- Stays on a robot's frame and lets its camera mast be lifted off and put back facing the same way.
- Datum: mast axis, on top of an aluminium table that has six M8 threads on a 70 mm circle, two of them straight to the left and right.
- A 3 mm body cover lies on the table's level. It has a 118 mm hole, needs 3 mm of play all round, and must lift off over this part.
- The mast is a tube, 115 mm outside, bored to 107.5 mm for 67 mm from its end and 107 mm inside above that. Its end must stop 4.1 mm above the table, which squeezes a foam ring correctly.
- M6 screws enter the tube from behind, at 135° and 225° from the front, 29 and 57 mm up. A small screw tip also points inward at the rear, inside the tube: the lower screw of the emergency stop's housing, M4, 35.6 mm up, which ends 51.5 mm from the axis.
- A 38 mm cable plug stands in the middle.
- Load over a kerb: 120 N m of tilting. Outdoors. 100 a year.

Everything but the fixings is round, so the foot is turned from a slug of 6061-T6.

The cover allows 118 − 2 × 3 = 112 mm. That is the shoulder's diameter, and its top at 4.1 mm stops the tube. Above it a seat of 107.4 mm runs up to 69 mm. With 0.1 mm of play over 65 mm, the mast stands almost straight before its screws are tight.

The inside is bored to 86 mm, leaving a 10.7 mm wall that gives the M6 screws nearly two diameters of thread. A 12 mm floor takes the six M8 screws; 120 N m pulls the outermost with 4 × 120 / (6 × 0.07) = 1.1 kN, far below its preload. The 50 mm hole in the floor clears the plug.

A slot 6 mm wide and 3.5 deep, milled down the rear from the top, lets the inward screw tip pass. The tube therefore goes on in one position only, and the cameras face forward again.

The model, in FreeCAD:

```python
"""Mast foot. z = 0 is level with the cover's top, 3 mm above the table; +y points to the rear."""

import math
import FreeCAD as App
import Part
from FreeCAD import Vector

WALL = 3
PLINTH_Z = 697
GASKET_GAP = 1.1
MAST_D = 115
MAST_PCD, MAST_BORE, FOOT_FLOOR, FOOT_H, FOOT_BORE, FOOT_SHOULDER_D = 70, 50, 9, 66, 86, 112  # the foot stays on the frame, and the shell lifts over it
MAST_SEAT_D, MAST_PLAY, MAST_FIX_Z, MAST_FIX_ANGLES = 107.5, 0.1, (26, 54), (135, 225)  # the tube slips over the foot; four screws from behind hold it
STOP_Z = 778
STOP_FIX = 56
CLEAR = {3: 3.4, 4: 4.5, 5: 5.5, 6: 6.6, 8: 9, 10: 10.2}
Z = Vector(0, 0, 1)
BOTH = (1, -1)


def sin(degrees):
    return math.sin(math.radians(degrees))


def cos(degrees):
    return math.cos(math.radians(degrees))


def polar(radius, degrees):
    return Vector(radius * cos(degrees), radius * sin(degrees), 0)


def half(*points):
    """The half section of a turned piece from (r, z) points; a third number chamfers that corner."""
    corners = []
    for k, p in enumerate(points):
        here = Vector(p[0], 0, p[1])
        if len(p) > 2:
            for q in (points[k - 1], points[(k + 1) % len(points)]):
                corners.append(here + (Vector(q[0], 0, q[1]) - here).normalize() * p[2])
        else:
            corners.append(here)
    return Part.Face(Part.makePolygon(corners + corners[:1]))


def bore(start, way, d, depth):
    return Part.makeCylinder(d / 2, depth, start, way)


def outward(degrees, radius, height):
    """A place on the mast or head that faces out, at so many degrees from the front; its y is up."""
    way = polar(1, degrees - 90)
    return App.Placement(way * radius + Z * height, App.Rotation(Z.cross(way), Z, way, "ZXY"))


STOP_HOLES = [outward(180, MAST_D / 2, STOP_Z - PLINTH_Z - 12 + s * STOP_FIX * 0.65) for s in BOTH]
MAST_FIXINGS = [outward(a, MAST_D / 2, z) for a in MAST_FIX_ANGLES for z in MAST_FIX_Z]
FOOT_SLOT_W, FOOT_SLOT_DEEP, FOOT_SLOT_Z = 6, 3.5, STOP_HOLES[1].Base.z - 1  # passes the tip of the stop housing's lower screw, and so clocks the mast


def keyway(radius, middle, width, length, deep):
    """DIN 6885 A, in a shaft along z, opening toward +x."""
    x, w = radius - deep, width / 2
    low, high = middle - length / 2 + w, middle + length / 2 - w
    a, b = Vector(x, -w, low), Vector(x, w, low)
    c, d = Vector(x, w, high), Vector(x, -w, high)
    outline = Part.Wire([
        Part.Arc(a, Vector(x, 0, low - w), b).toShape(),
        Part.LineSegment(b, c).toShape(),
        Part.Arc(c, Vector(x, 0, high + w), d).toShape(),
        Part.LineSegment(d, a).toShape(),
    ])
    return Part.Face(outline).extrude(Vector(width, 0, 0))


r, shoulder = (MAST_SEAT_D - MAST_PLAY) / 2, FOOT_SHOULDER_D / 2
outside = [(shoulder, -WALL, 0.5), (shoulder, GASKET_GAP), (r, GASKET_GAP), (r, FOOT_H, 1)]
foot = half((MAST_BORE / 2, -WALL, 1), *outside, (FOOT_BORE / 2, FOOT_H, 1), (FOOT_BORE / 2, FOOT_FLOOR), (MAST_BORE / 2, FOOT_FLOOR, 1)).revolve(Vector(0, 0, 0), Z, 360)

holes = [bore(polar(MAST_PCD / 2, 60 * k) + Z * (FOOT_FLOOR + 1), -Z, CLEAR[8], FOOT_FLOOR + WALL + 2) for k in range(6)]
slot = keyway(r, FOOT_H, FOOT_SLOT_W, 2 * (FOOT_H - FOOT_SLOT_Z) + FOOT_SLOT_W, FOOT_SLOT_DEEP)
slot.rotate(Vector(0, 0, 0), Z, 90)
screws = [bore(Vector(0, 0, 0), -Z, 6, 20).transformed(p.toMatrix()) for p in MAST_FIXINGS]
foot = foot.cut(holes + [slot] + screws)

result = foot
Part.show(result)
```
